An orchard machine rides to other farms strapped on a trailer. Each strap hooks into a steel loop beside the frame, and this piece carries the loop.

- Frame beam: flat top, 60 wide. Its outer face is the datum; distances outward are positive, in mm.
- Loop: 12 round bar, both feet on this piece's top, at -15 and +105.
- Below, a quarter-round gusset, 8 thick, supports it from 0 to +60.
- A floor panel's edge lies at -34; stay clear of it.
- Strap pull: 2 kN, outward and 45 degrees down. The hook may slide to the foot of the outer leg.
- No sharp corners near straps or shins.
- Welded to the frame, then zinc dipped with it.
- 100 a year.

A flat plate does this, laser cut from S235, which welds easily and is strong enough here. It measures 150 x 50 x 8 mm and reaches from -30 to +120. That gives 30 mm of lap on the beam, 4 mm of air to the floor panel, and 9 mm of plate beyond the loop's outer foot, 7 mm of it flat, for its weld.

The thickness follows from the outer leg, 45 mm past the gusset's tip. The downward part of the pull, 1.4 kN, bends the plate with 64 N·m. Its section modulus is 50 x 8² / 6 = 533 mm³, or 522 mm³ with its edges rounded, so that is 122 MPa. The outward part adds to it, for a strap that leads 45 degrees down has to pass outside the plate's edge at +120. With a 10 mm hook the lever for 1.4 kN is then 60 mm out to the edge, 4 mm up from the plate's middle and 7 mm for half the hook, less 1 mm for the edge's radius: 70 mm, or 99 N·m. That makes about 190 MPa in all, under S235's yield of 235 but with little to spare. At 6 mm the downward part alone would give 218 MPa, too near yield.

The corners are rounded to 8 mm for straps and shins. That alone is not enough: it would leave the edges along the top and underside square, and the hook bears on the outer one. So they have a 2 mm radius, above and below, wherever the plate stands out from the beam. It is ground on after cutting. The lap on the beam stays square for its weld. There are no holes, since everything is welded.

The part in CadQuery (millimetres):

```python
"""Lashing plate. The origin is the middle of its underside, 45 outward of the beam's outer face; x points outward."""

import cadquery as cq

LASH_PLATE = (150, 50, 8)
EDGE_R = 2  # for the hook, straps and shins
BEAM_FACE = cq.Workplane("YZ", origin=(-45, 0, 0))  # the plate stands out from here

plate = (
    cq.Workplane("XY")
    .box(*LASH_PLATE, centered=(True, True, False))
    .edges("|Z")
    .fillet(8)
)
beam_side = BEAM_FACE.rect(100, 100).extrude(-50)

lap = plate.intersect(beam_side)  # on the beam, square for its weld

lashing = (
    plate.faces("|Z")  # underside, top
    .edges()
    .fillet(EDGE_R)
    .cut(beam_side)
    .union(lap)
)

result = lashing
```
